- Fills the visible gap between a robot's round base and the cabinet bolted on top of it.
- Datum: base centre, front toward −y. It stands on a flat metal deck, and the cabinet's floor lies 8 mm above.
- Outside it: an opening in the base's skirt, 162 × 174 mm with R46 corners, centred at (0, 6).
- Through it: four M5 bolts at (±70, ±35), each in a metal spacer 10 mm across and 8 mm long that takes the clamping force.
- Inside it: a cable bush with round ends, 51.6 × 21.6 mm, centred at (20, 72), and a 100 × 100 mm hand hatch in the deck, centred at (0, 0), that must stay open with the cabinet off.
- Indoor use, wiped with disinfectant.
- 20 a year.

The spacers carry the load, so this piece only has to fill a gap and look tidy. Black ABS plate, 8 mm thick, faced and routed, does that with no tool and no paint. Left unfaced, the plate would be nominally as thick as the spacers are long. Sheet sold as 8 mm can be some 0.4 mm over, and then the bolts squeeze the plastic, which creeps and lets them loosen. So I have it faced to 7.7 ± 0.1 mm. That leaves 0.2 to 0.4 mm free under the cabinet's floor, and only the spacers are clamped.

The outline is 160 × 172 mm with R45 corners, 1 mm inside the skirt's opening all round. The middle is cut away by 120 × 144 mm, which leaves the hatch free and makes room for the cable bush.

That bush reaches back to y = 82.8. A cut-out centred in the ring would end at 78 and foul it, so I move the cut-out 6 mm to the rear, where it ends at 84. The ring is then 20 mm wide at the front and sides and 8 mm at the back.

The bolt holes are 10.3 mm, a loose fit on the spacers. They lie in the middle of the 20 mm sides, with nearly 5 mm of plastic on either side.

The model, in OpenSCAD:

```openscad
// Neck.

$fn = 192;

eps = 0.01;

NECK = [160, 172];
NECK_Y = 6;
NECK_T = 7.7;  // faced to 7.6 to 7.8 thick, so that only the 8 long spacers are clamped
NECK_R = 45;
NECK_BOLTS = [for (x = [-70, 70], y = [-35, 35]) [x, y]];  // the cabinet's four M5 bolts, each in its spacer
NECK_SPACER_D = 10;


module rounded_rectangle(size, r) {
    offset(r = r)
        square([size[0] - 2 * r, size[1] - 2 * r], center = true);
}


// Round holes through a plate that stands on z = 0.
module holes(points, d, depth) {
    for (p = points)
        translate([p[0], p[1], -eps])
            cylinder(d = d, h = depth + 2 * eps);
}


module neck() {
    difference() {
        linear_extrude(height = NECK_T)
            difference() {
                translate([0, NECK_Y])
                    rounded_rectangle(NECK, NECK_R);
                translate([0, NECK_Y + 6])
                    rounded_rectangle([NECK[0] - 40, NECK[1] - 28], NECK_R - 15);
            }
        holes(NECK_BOLTS, NECK_SPACER_D + 0.3, NECK_T);
    }
}

neck();
```
